Background: a motor must show its ratings for life, where an electrician can read them after it is built into a machine.

- Place: the painted top of the motor's housing, a flat band 66 mm wide between two grooves.
- Along the shaft, the band is free for 149 mm, from a test dot near the flange to the connector's pedestal.
- The surface reaches about 120 °C, and is splashed with oil and coolant.
- It has to carry voltage, current, torque, speed and serial number.
- It must not need holes in the sealed housing.
- Quantity: 3,000 a year.

No holes are allowed, so the label is self-adhesive. PET film 0.15 mm thick stands the oil and the 120 °C surface, which paper would not, and it lies flat on paint.

It measures 36 x 51 mm, with the long side along the shaft. That is room for the ratings in readable lines, and it leaves about 15 mm on either side before the grooves, so a label stuck on slightly askew still lies wholly on the flat. The corners are rounded to 2 mm, because sharp ones are the first to lift when the surface is wiped. A steel-rule die cuts the outline in one stroke.

The part in CadQuery (millimetres):

```python
"""Rating label."""

import cadquery as cq

LABEL_W = 36
LABEL_L = 51
FILM_T = 0.15

size = (LABEL_W, LABEL_L)
corner = 2

label = (
    cq.Workplane("XY")
    .rect(*size)
    .extrude(FILM_T)
    .edges("|Z")
    .fillet(corner)
)

result = label
```
